Join a servo motor's shaft to the long shaft that drives the robot's wrist. There are two such joints in each arm, so 400 pieces a year.

Both shafts are 14 across, with keys 5 wide, and their ends stand 1 mm apart. Measured from the end of the long shaft, its 14 mm part is 22 long and its key lies from 2 to 18. The motor's flange is 31 away on the other side, and the motor's key also lies from 2 to 18 from its own shaft's end.

The joint turns at up to 4,000 rpm and carries about 1 N m. It has to pass through a 28 mm hole. The long shaft is 16 mm steel and runs free for more than 500 mm to its next bearing, so it can follow a small error in line. When the motor is pulled off backwards, the joint must stay on the long shaft.

I make the joint rigid. The long shaft does the flexing: the sleeve keeps its end parallel to the motor's shaft, so 0.1 mm of error over 537 mm bends it with at most 12EIδ/L³ = 5.2 N, which no bearing notices. A bought flexible coupling would add a wearing part for nothing.

It is a sleeve of C45, turned and reamed to 14, 26 across and 45 long. It covers 21 mm of the long shaft and 23 mm of the motor's, so both keys are held over their full length. One broached keyway, 5 wide, runs right through and lines the two shafts up. The wall is 6 thick, with 3.7 left over the keyway.

A single M5 set screw, at right angles to the key and 10 mm from the long shaft's end, grips that shaft only. The motor's shaft just slides in and out. With 26 in a 28 hole, there is 1 mm all round.

The model, in FreeCAD:

```python
"""Coupling, along z. The long shaft comes from below and ends at z = 134; the motor's flange is at z = 165."""

import FreeCAD as App
import Part
from FreeCAD import Vector

LEAD = 0.5
KEY_W = 5
KEY_WAY = 2.3
ARM_MOTOR_SHAFT = 14
COUPLING_D = 26
COUPLING_X = (113, 158)
COUPLING_SCREW_X = 124
COUPLING_THREAD = 5

start, end = COUPLING_X
length = end - start
base = Vector(0, 0, start)

# a plain ring, with a lead at each edge
coupling = Part.makeCylinder(COUPLING_D / 2, length, base).cut(Part.makeCylinder(ARM_MOTOR_SHAFT / 2, length, base))
coupling = coupling.makeChamfer(LEAD, [e for e in coupling.Edges if isinstance(e.Curve, Part.Circle)])

# The keyway of a hub, toward +x.
keyway = Part.makeBox(ARM_MOTOR_SHAFT / 2 + KEY_WAY, KEY_W, length, Vector(0, -KEY_W / 2, start))

# the tapped hole, from the bore out through the +y side
coupling_tap = Part.makeCylinder(COUPLING_THREAD / 2, COUPLING_D / 2, Vector(0, KEY_W, COUPLING_SCREW_X), Vector(0, 1, 0))

result = coupling.cut(keyway).cut(coupling_tap)
Part.show(result)
```
